The cap on the end of a soft palpation finger backs a force sensor while the finger presses on skin. Lengths run forward from the middle of the finger's last coil, heights from its underside.

- The finger's end is 12.5 mm wide and 13 mm high, with a half-round back, and runs on to 4 mm. The cap is glued over it.
- Sensor: a 0.5 mm liquid metal tube, folded in two and twisted along the touching side up to the point. There it turns back in a loop of 1.35 mm radius that must stay open; the tube folds shut below 0.75 mm.
- A soft cover, 4.6 mm wide, is bonded over the sensor and must be held sideways.
- Press: 0.25 N, at changing slopes of the finger.
- Room: 20 mm wide and high, 20 mm long.
- Skin contact, indoors; 20 pieces a year.

A sensor that is pinched between skin and cap needs a firm backing, yet the cap must not hurt. Firm silicone does both, and moulding gives the rounded shape.

The socket is 4 mm deep, with 0.12 mm all round for glue and a small lead-in. Ahead of it the cap is solid to its point at 17.5 mm, so the pad doesn't give way under a press.

Just past its rounded rim the cap is 15.4 mm wide, and its pad lies 1.1 mm below the finger's underside, so it touches first. Further on the pad curves up to the point, which keeps some part of the sensor facing the skin as the finger's slope changes.

A seat 4.6 mm wide and 0.4 mm deep follows the pad and holds the cover sideways, except round the point: there the cap is narrower than the seat, which so has no side walls, and only the glue holds the cover. Near the point a post, 1.9 mm across and 0.7 mm high, stands inside the tube's loop. The loop's inner radius is 1.1 mm and the post's 0.95 mm, so the tube can't be drawn tight enough to fold.

The part in CadQuery (millimetres):

```python
"""Tip. Firm silicone cap over the closed end and half of the last coil. It is solid ahead of its socket."""

import math
import cadquery as cq

FINGER_H = 13
END_L = 4  # the closed end, past the last coil
BASE_T = 0.5
FINGER_W = FINGER_H - BASE_T  # as wide as it is high above its base strip, which is BASE_T thick, so that each coil is a true circle
TWIST_D = 0.5
LOOP_AT = 23.2
LOOP_R = 1.35
POST_D = 1.9
BEAD_R = 1.1
BEAD_SINK = 0.4
SKIN_W = 4.6
ROOF_Z = 0.3
TIP_ROWS = [(4.5, -1.1, 14.4, 7.7, 1.8), (6.5, -0.4, 14.4, 7.6, 2.3), (8.5, 1, 14.4, 7.3, 2.9), (11, 3, 14.4, 6.6, 3.2),
            (13.5, 5.4, 14.4, 5.4, 2.9), (15.3, 7.4, 14.4, 4.2, 2.2), (16.7, 9.1, 14, 2.8, 1.5), (17.5, 10.5, 13.1, 1.5, 0.8)]
RIM_EDGE = 0.6
TIP_PLAY, TIP_LEAD = 0.12, 0.3  # the glue line and its lead-in


def arch(u, width, low, top, corner=0):
    """Upright flanks under a half-round back."""
    r = width / 2
    wire = (
        cq.Workplane("YZ", origin=(-u, 0, 0))
        .moveTo(-r, top - r)
        .lineTo(-r, low)
        .lineTo(r, low)
        .lineTo(r, top - r)
        .threePointArc((0, top), (-r, top - r))
        .close()
        .val()
    )
    if corner:
        wire = wire.fillet2D(corner, cq.Workplane(obj=wire).vertices("<Z").vals())
    return wire


def pad_line():
    """The middle of the pad, from the tip's rim to over its point."""
    knee, low = TIP_ROWS[0][:2]
    nose, point = TIP_ROWS[-2:]
    rows = [(0, low), (knee - 1.5, low), *(r[:2] for r in TIP_ROWS[1:-1]), (point[0], (point[1] + point[2]) / 2), (nose[0], nose[2] - 0.2)]
    return cq.Edge.makeSpline([cq.Vector(-u, 0, z) for u, z in rows], tangents=[cq.Vector(-1, 0, 0), cq.Vector(1, 0, 1)])


def on_pad(run):
    """The plane across the pad line, so far from the rim; its y points out of the tip."""
    line = pad_line()
    t = run / line.Length()
    return cq.Plane(origin=line.positionAt(t), xDir=(0, 1, 0), normal=line.tangentAt(t))


def over_pad(width, low, top):
    """A bar swept along the pad line."""
    return (
        cq.Workplane(on_pad(0))
        .center(0, (low + top) / 2)
        .rect(width, top - low)
        .sweep(cq.Workplane(obj=pad_line()))
    )


def tip_socket():
    section = lambda play, u: arch(u, FINGER_W + 2 * play, -play, FINGER_H + play)
    socket = cq.Solid.extrudeLinear(section(TIP_PLAY, 0), [], cq.Vector(-END_L, 0, 0))
    lead = cq.Solid.makeLoft([section(TIP_PLAY + TIP_LEAD, 0), section(TIP_PLAY, TIP_LEAD)])
    return cq.Workplane(obj=socket).union(cq.Workplane(obj=lead))


def loop_post(low):
    """The post, from that height up to ROOF_Z, its top."""
    centre = on_pad(LOOP_AT)
    return (
        cq.Workplane(cq.Plane(origin=centre.origin, xDir=centre.zDir, normal=centre.yDir))
        .circle(POST_D / 2)
        .extrude(LOOP_R + TWIST_D + BEAD_SINK, both=True)
        .intersect(over_pad(SKIN_W, low, ROOF_Z))
    )


section = lambda u, low, top, half, corner: arch(u, 2 * half, low, top, corner)
knee, low, top, half, corner = TIP_ROWS[0]
tip = cq.Workplane(obj=cq.Solid.makeLoft([section(*row) for row in TIP_ROWS]))

# the collar, rounded off at the rim's back and flanks
rim = [(RIM_EDGE * (1 - math.cos(a)), RIM_EDGE * (1 - math.sin(a))) for a in map(math.radians, (0, 45, 90))]
collar = cq.Solid.makeLoft(
    [*(section(u, low, top - less, half - less / 2, corner) for u, less in rim), section(*TIP_ROWS[0])], ruled=True
)
tip = tip.union(cq.Workplane(obj=collar)).cut(tip_socket())

# the seat of the force fibre and its cover, and the post that keeps the loop open
tip = tip.cut(over_pad(SKIN_W, -BEAD_SINK, BEAD_R)).union(loop_post(-2 * BEAD_SINK))

result = tip
```
